The tail of a drive motor, with its brake and encoder, sticks out through a 96 mm round hole in a chassis wall. It needs protection from spent cases, lead dust and fingers.

Datum is the wall's outer face and the hole's centre. The parts and their leads stay within a radius of 47 mm and end 57 mm out. A skirt of the deck hangs 70 mm out from the wall.

The brake's hand lever, a pin 8 mm in diameter, runs parallel to the motor 34 mm below the centre and ends 78 mm out. It must remain usable from outside. It swings 9 degrees to each side about the motor's axis, and the whole motor can also be shifted 4.7 mm horizontally either way to tension a chain. The radius of 47 mm allows for that shift.

There is no load beyond a knock. We need 150 a year.

A round cup with a flange suits spinning: the mandrel is cheap, while a drawing tool would not pay at 150 a year. I use 1.5 mm aluminium 3003-H14, an alloy that spins easily and needs no paint indoors.

The cup is 97 mm inside, just over the wall's hole, so the leads keep 1.5 mm. It is 63 mm high, which leaves 4.5 mm beyond the encoder and 7 mm to the deck's skirt. Bends have a 3 mm inside radius. The flange is 132 mm across and takes three M4 screws on a 118 mm circle.

The lever leaves through a slot of 32 x 12 mm in the end. Sideways it needs 5.3 mm of swing, 4.7 of chain take-up and its own radius of 4. That makes 14 of the 16 mm available each way. The pin stands 15 mm out of the cover.

Alone, the slot fails to keep out dust, cases and fingers. With the lever at one end of its swing and the motor in mid-shift, 17 x 12 mm stays open beside the pin, enough for a 9 mm case or a thin finger. So each cover comes with a disc of 3 mm EPDM rubber, 60 mm across with a 7 mm hole, that is pushed onto the pin once the cover is screwed on and lies against the outside of the cover. The pin moves up to 10 mm from the slot's middle, so the disc must reach 10 + 16 = 26 mm and has 30. It leaves 12 mm of the pin, enough for a finger.

The model, in CadQuery:

```python
"""Brake cover."""

import cadquery as cq

CLEAR = {3: 3.4, 4: 4.5, 5: 5.5, 6: 6.6, 8: 9, 10: 11, 12: 12.5}  # ISO 273 clearance holes, the M12 one closer than the standard
RELEASE_R = 34
RELEASE_SLOT = (32, 12)  # a 60 mm rubber disc on the lever's pin covers it from outside
COVER_D = 100
COVER_H = 63
COVER_T = 1.5
COVER_FLANGE = 132
COVER_PCD = 118
COVER_R = 6


def cover_profile():
    """Half section of the brake cover as (r, z), a bent strip from the middle of its end to the rim."""
    inner = COVER_R / 2
    outer = inner + COVER_T
    return (
        cq.Workplane("XZ")
        .moveTo(0, COVER_H - COVER_T)
        .lineTo(COVER_D / 2 - outer, COVER_H - COVER_T)
        .tangentArcPoint((inner, -inner))
        .lineTo(COVER_D / 2 - COVER_T, outer)
        .tangentArcPoint((outer, -outer))
        .lineTo(COVER_FLANGE / 2, 0)
        .lineTo(COVER_FLANGE / 2, COVER_T)
        .lineTo(COVER_D / 2 + inner, COVER_T)
        .tangentArcPoint((-inner, inner))
        .lineTo(COVER_D / 2, COVER_H - outer)
        .tangentArcPoint((-outer, outer))
        .lineTo(0, COVER_H)
        .close()
    )


cover = cover_profile().revolve(360, (0, 0), (0, 1))

flange_holes = (
    cq.Workplane("XY")
    .polarArray(COVER_PCD / 2, 90, 360, 3)
    .circle(CLEAR[4] / 2)
    .extrude(COVER_H, both=True)
)

release_slot = (
    cq.Workplane("XY", origin=(0, 0, COVER_H))
    .center(0, -RELEASE_R)
    .slot2D(*RELEASE_SLOT)
    .extrude(-COVER_T)
)

result = cover.cut(flange_holes).cut(release_slot)
```
